- The fixed base of one robot finger, screwed to the back of a 3 mm palm plate.
- Axes from the middle of its two screws, on the palm's front face: x across, y back, z up.
- Palm: M2 x 8 screws at x = ±5.25, from the front. An opening above them spans x = -6 to 6.6, from z = 3.5 up; it is open at the top, where the palm ends at z of about 13.
- First finger segment: 6 mm thick, x = 0 to 6. It turns on a 3 mm pin, 15 mm long, at y 15, z 6, from 0 to 90 degrees forward, and must stop when pushed 2 degrees back. Side play decides how much the fingertip wobbles.
- A link pivots at y -5, z 7 on a 3 mm post with a 5 mm head, and runs beyond x = -6.
- A sensor lead in a 1.2 mm jacket passes behind the knuckle and must be held there.
- Loads: up to 120 N at the pin, 18 N at the link.
- 800 a year.

Wobble at the fingertip starts here, so fork, mounting face and both bores must agree. I mill the block from 6061-T6 bar and cut all of them in one set-up. A stack of cut plates would add up its sheet tolerances.

The fork is 6.2 mm wide, which leaves the segment 0.2 mm. The pin is pressed into 2.97 mm bores in both cheeks, with 3 mm of metal round them. The fork's floor rises to meet the segment's tail at 2 degrees back, so the stop costs no extra piece.

The far cheek reaches forward through the palm's opening to carry the link's post, whose head is sunk 1 mm. It also reaches back as an arm, with a groove 1 mm wide and 1.5 mm deep that grips the lead's jacket.

At the pin, 120 N acts 12 mm behind the palm, 1.4 N m. Prying over the 3.3 mm above the screws, that is about 220 N on each. They have 5 mm of thread in aluminium.

The model, in OpenSCAD:

```openscad
// Knuckle block.

$fn = 96;
eps = 0.01;

PITCH = 0.4; // M2
WASHER = [3.2, 7, 0.5]; // ISO 7089 M3, and its like in nylon
PALM_T = 3;
CORE_T = 6;
MIDDLE_T = 5;
GAP = WASHER[2]; // between layers
OPEN_STOP = -2;
KNUCKLE = [15, 6];
ANCHOR = [-5, 7];
TAIL = [22, -2];
POST_EYE = 3.8;
FIRST_WHEELS = [[each KNUCKLE, 4.3], [each TAIL, 3.6]]; // the first segment's tail edge runs between these
GROOVE_W = 1;
GROOVE_DEPTH = 1.5;
BLOCK_GROOVE = [
    [[25.7, 3, 4], [22, 0.8, 4], [22, -4.2, 4], [25, -5.6, 1]],
    [[33, 0.5, 0], [33, 8, 0], [27, 8, 0]],
    [[26, -9, 0], [33, -9, 0], [33, -4, 0]]
];
PRESS_BORE = 2.97;
LEAD_IN = 0.3;
SEAT_D = 5.3;
LINK_SEAT = 1;
BLOCK_SCREWS = 10.5;
BLOCK_LEFT = -8;
BLOCK_D = 9;
BLOCK_Z = [-6.5, 3.3];
BLOCK_THREAD = 6;
CHEEK_T = 3.2;
FORK_PLAY = 0.1;
CHEEK_R = 4.5;
NOTCH_Z = 3.5;
BLOCK_ARM = [26, 5]; // how far back the arm with the lead's groove lies, and its radius
BLOCK_HOLLOW = 2.5; // the hollow over the palm's notch
STOP_AT = 4.5; // the tail lies on the fork's floor from so far along its edge
STOP_RELIEF = 35; // before that, the floor falls away at this slope
FAR = -GAP - MIDDLE_T; // the far face of the far cheek
BLOCK_RIGHT = CORE_T + FORK_PLAY + CHEEK_T;

low = BLOCK_Z[0];
top = KNUCKLE.y + CHEEK_R;

function polar(r, angle) = r * [cos(angle), sin(angle)];

// Points of an arc between two angles: anticlockwise, or clockwise if the radius is negative.
function arc(centre, r, from, to) =
    let (way = sign(r),
         turn = way * (((way * (to - from)) % 360 + 360) % 360),
         n = max(1, ceil(abs(turn) / 360 * $fn)))
    [for (i = [0:n]) centre + polar(r, from + turn * i / n)];

// The unit vector to the right of the way from a to b.
function across(a, b) = [b.y - a.y, a.x - b.x] / norm([b.x - a.x, b.y - a.y]);

function mitre(before, after) = (before + after) / (1 + before * after);

function round_corner(a, b, c) =
    let (before = across(a, b),
         after = across(b, c),
         r = b[2] * sign(cross(before, after)))
    r == 0 ? [[b.x, b.y]]
           : arc([b.x, b.y] - r * mitre(before, after), r,
                 atan2(before.y, before.x), atan2(after.y, after.x));

// A polygon through [x, y, radius], anticlockwise.
module rounded(corners) {
    n = len(corners);
    polygon([for (i = [0:n - 1])
        each round_corner(corners[(i + n - 1) % n], corners[i], corners[(i + 1) % n])]);
}

// The angle at which a belt from wheel a to wheel b touches both.
function touch(a, b) =
    atan2(b.y - a.y, b.x - a.x) - acos((a[2] - b[2]) / norm([b.x - a.x, b.y - a.y]));

// The outline of a belt laid anticlockwise round wheels [x, y, radius];
// one of negative radius presses it in from outside.
module belt(wheels) {
    n = len(wheels);
    touches = [for (i = [0:n - 1]) touch(wheels[i], wheels[(i + 1) % n])];
    polygon([for (i = [0:n - 1])
        each arc([wheels[i].x, wheels[i].y], wheels[i][2], touches[(i + n - 1) % n], touches[i])]);
}

function flank(corners, off) =
    let (n = len(corners) - 1)
    [for (i = [0:n])
        let (before = across(corners[max(i - 1, 0)], corners[max(i, 1)]),
             after = across(corners[min(i, n - 1)], corners[min(i + 1, n)]),
             at = [corners[i].x, corners[i].y] + off * mitre(before, after))
        [at.x, at.y, corners[i][2] + sign(cross(before, after)) * off]];

// The plan of a lead's groove, with the bays at its mouths.
module lead_channel(groove) {
    right = flank(groove[0], GROOVE_W / 2);
    left = flank(groove[0], -GROOVE_W / 2);
    rounded(concat(right, groove[2], [for (i = [len(left) - 1:-1:0]) left[i]], groove[1]));
}

// The far cheek reaches through the palm to the S link, and back to the lead's groove.
module block_far_outline() {
    belt([
        [PALM_T + 0.5, low + 0.5, 0.5],
        [BLOCK_ARM[0], low + BLOCK_ARM[1], BLOCK_ARM[1]],
        [each KNUCKLE, CHEEK_R],
        [1, top, 2],
        [each ANCHOR, POST_EYE],
        [PALM_T - BLOCK_HOLLOW, NOTCH_Z, -BLOCK_HOLLOW]
    ]);
}

module block_near_outline() {
    belt([
        [PALM_T + 0.5, low + 0.5, 0.5],
        [KNUCKLE.x - 0.5, low + 1.5, 1.5],
        [each KNUCKLE, CHEEK_R],
        [PALM_T + 2, top - 2, 2]
    ]);
}

// What stands out of the far cheek, round the left screw.
module block_boss() {
    r = 0.5;
    translate([PALM_T + r, low + r])
        offset(r = r)
            square([BLOCK_D - 2 * r, BLOCK_Z[1] - low - 2 * r]);
}

// The room between the cheeks. Its floor ends in the open stop,
// which the edge of the first segment's tail lies on.
module fork_plan() {
    out = touch(FIRST_WHEELS[0], FIRST_WHEELS[1]) + OPEN_STOP;
    start = KNUCKLE + polar(FIRST_WHEELS[0][2], out);
    down = polar(1, out + 90);
    stop = start + down * STOP_AT;
    beyond = start + down * 20;
    brow = stop.x - (BLOCK_Z[1] - stop.y) / tan(STOP_RELIEF);
    polygon([[0, BLOCK_Z[1]], [brow, BLOCK_Z[1]], stop, beyond, [beyond.x, 20], [0, 20]]);
}

// A plate of a finger: drawn in (y, z), thick along x.
module layer(x, thick) {
    translate([x, 0, 0])
        rotate([90, 0, 90])
            linear_extrude(thick)
                children();
}

// A bore along x, with a lead-in at its right end.
module press_bore(x, at) {
    depth = BLOCK_RIGHT - BLOCK_LEFT;
    translate([x, at.x, at.y])
        rotate([0, 90, 0]) {
            translate([0, 0, -depth])
                cylinder(d = PRESS_BORE, h = depth + eps);
            translate([0, 0, -LEAD_IN])
                cylinder(r1 = PRESS_BORE / 2, r2 = PRESS_BORE / 2 + LEAD_IN + eps, h = LEAD_IN + eps);
        }
}

module block_tap() {
    rotate([-90, 0, 0])
        translate([0, 0, -eps]) {
            cylinder(r = 1, h = BLOCK_THREAD + eps);
            cylinder(d = 2 - PITCH, h = BLOCK_THREAD + 1 + eps);
        }
}

difference() {
    union() {
        layer(FAR, MIDDLE_T) block_far_outline();
        layer(-GAP, BLOCK_RIGHT + GAP) block_near_outline();
        layer(BLOCK_LEFT, FAR - BLOCK_LEFT) block_boss();
    }

    layer(-FORK_PLAY, CORE_T + 2 * FORK_PLAY) fork_plan();
    layer(FAR - eps, GROOVE_DEPTH + eps) lead_channel(BLOCK_GROOVE);

    layer(-GAP - LINK_SEAT, LINK_SEAT + eps)
        translate(ANCHOR)
            circle(d = SEAT_D);

    press_bore(BLOCK_RIGHT, KNUCKLE);
    press_bore(-GAP - LINK_SEAT, ANCHOR);

    for (side = [-1, 1])
        translate([side * BLOCK_SCREWS / 2, PALM_T, 0])
            block_tap();
}
```
